- Keeps loose leads off a turning nut behind a motor's resolver, and holds two small plug sockets.
- Datum: the resolver stator's rear face, z = 0, z to the rear.
- Stator: Ø36.8, fixed, with a groove 2 deep from z = -11 to -8.5.
- Clamps grip it at 90°, 210° and 330°; their screw heads end at z = -6. Its leads leave sideways near 0°, at z = -7.
- Nut: corners at radius 9.3, up to z = 8.4. The shaft ends at z = 10.
- Sockets: centred at radius 27.5, at 30° and 150°; bodies 7 mm radially by 9 and 5 mm; flanges 2.05 apart, from z = 0.
- Free room: radius 36.5 up to z = 11, and 34.5 from there to z = 18.
- Fitted and removed by hand; hot, dry air.
- 20,000 a year.

The guard needs springy arms, a closed cap and two holders. One moulding in PA6-GF30 gives all three and needs no screws.

- The cap is 23 mm wide and 11.5 high inside. It clears the nut's corners by 2 mm and the shaft's end by 1.5.
- A disc 2 mm thick rests on the stator. Three arms at 30°, 150° and 270° reach down between the clamps and leave the resolver's leads free.
- Each arm is 1.3 mm thick and 6 wide, and hooks 0.45 mm into the groove. Over 8.7 mm that bends it by 1.5 × 1.3 × 0.45 / 8.7² = 1.2%, which this nylon bears.
- The barbs' upper faces lie at z = -8.7, 0.2 mm below the groove's edge. Level with the edge, an arm that comes out slightly short would not snap in. The guard can lift by the same 0.2 mm, away from the nut.
- The barbs are square on top, so a pull does not free the guard. To take it off, lever each arm outward with a small screwdriver, set in the groove beside it.
- A window above each barb lets the mould reach it from the other half, so no slide is needed.
- Two forks slip between the sockets' flanges. Barbs of 0.35 mm at the mouths keep the sockets in.

CAD program (CadQuery, mm):

```python
"""Lead guard. It lies on the resolver's stator at z = 0 and latches in its groove. Its cap keeps every lead off the nut; two forks hold the sockets."""

from math import radians, tan
import cadquery as cq

DRAFT = 1
RESOLVER_D = 36.8
RESOLVER_L = 16
RESOLVER_RIM = 5
RESOLVER_GROOVE = (2, 2.5)
GUARD_T, GUARD_R, GUARD_BORE, GUARD_H = 2, 19.9, 11.5, 11.5  # a cap over the turning nut, which carries the inner sockets
GUARD_ARMS, GUARD_ARM, GUARD_BARB = (30, 150, 270), (1.3, 6), 0.5  # between the clamps; thickness and width
GUARD_ARM_R = RESOLVER_D / 2 + 0.2  # inside, at the root
GUARD_PLAY = 0.2                # from the groove's edge down to the barbs, so that a short arm still snaps in
SOCKET_R = 27.5
SOCKET_DEPTH = 7
SOCKET_PITCH = 2
PRONG_W = 1.6
PRONG_BARB = 0.35
RESOLVER_SOCKET, SENSOR_SOCKET = (GUARD_ARMS[0], 3), (GUARD_ARMS[1], 1)  # direction, and pairs of contacts


def socket_width(pairs):
    return (pairs + 1) * SOCKET_PITCH + 1


def guard_window():
    """Over each barb, so that the mould needs no slide."""
    return (
        cq.Workplane("XY")
        .box(3.5, GUARD_ARM[1], GUARD_T, centered=(False, True, False))
        .translate((GUARD_ARM_R - 3.5, 0, 0))
    )


def turned(body, angle):
    return body.rotate((0, 0, 0), (0, 0, 1), angle)


lean, inside, (arm_t, arm_w) = GUARD_H * tan(radians(DRAFT)), RESOLVER_D / 2 + 0.05, GUARD_ARM
catch, mouth, cap = RESOLVER_RIM + RESOLVER_GROOVE[1] - RESOLVER_L - GUARD_PLAY, SOCKET_R + SOCKET_DEPTH / 2 + 0.05, GUARD_BORE + GUARD_T

root = (
    cq.Workplane("YZ")
    .polyline([(-arm_w / 2, 0), (arm_w / 2, 0), (arm_w / 2 - lean, -GUARD_H), (lean - arm_w / 2, -GUARD_H)])
    .close()
    .extrude(GUARD_R + 2)
)
arm = (
    cq.Workplane("XZ")
    .polyline([(GUARD_ARM_R, 0), (GUARD_ARM_R + arm_t, 0), (GUARD_ARM_R + arm_t - lean, catch - 1.8), (inside + 0.2, catch - 1.8),
               (inside - GUARD_BARB, catch - 0.4), (inside - GUARD_BARB, catch), (inside, catch)])
    .close()
    .extrude(arm_w / 2, both=True)
    .intersect(root)
)

p = cq.Workplane("XY").circle(GUARD_R).extrude(GUARD_T)
tongue = cq.Workplane("XY").box(GUARD_R + 1, arm_w + 2 * PRONG_W, GUARD_T, centered=(False, True, False))
for angle in GUARD_ARMS:
    p = p.union(turned(tongue, angle))
for angle, pairs in (RESOLVER_SOCKET, SENSOR_SOCKET):
    half, root_r = socket_width(pairs) / 2 + 0.05, mouth - SOCKET_DEPTH - 0.1
    prong = [(root_r, half), (mouth, half), (mouth, half - PRONG_BARB), (mouth + 0.4, half - PRONG_BARB), (mouth + 1.8, half + 0.3),
             (mouth + 1.8, half + PRONG_W), (root_r, half + PRONG_W), (cap + 4, half + PRONG_W + 2)]
    fork = cq.Workplane("XY").polyline([(x, -y) for x, y in reversed(prong)] + prong).close().extrude(GUARD_T)
    p = p.union(turned(fork, angle))
for angle in GUARD_ARMS:
    p = p.cut(turned(guard_window(), angle))

dome = (
    cq.Workplane("XY", origin=(0, 0, GUARD_T))
    .circle(cap)
    .extrude(GUARD_H, taper=DRAFT)
    .faces(">Z")
    .edges()
    .fillet(GUARD_T + 1)
)
core = cq.Workplane("XY").circle(GUARD_BORE).extrude(GUARD_H, taper=DRAFT).faces(">Z").edges().fillet(1)
p = p.union(dome).cut(core)
for angle in GUARD_ARMS:
    p = p.union(turned(arm, angle))

result = p
```
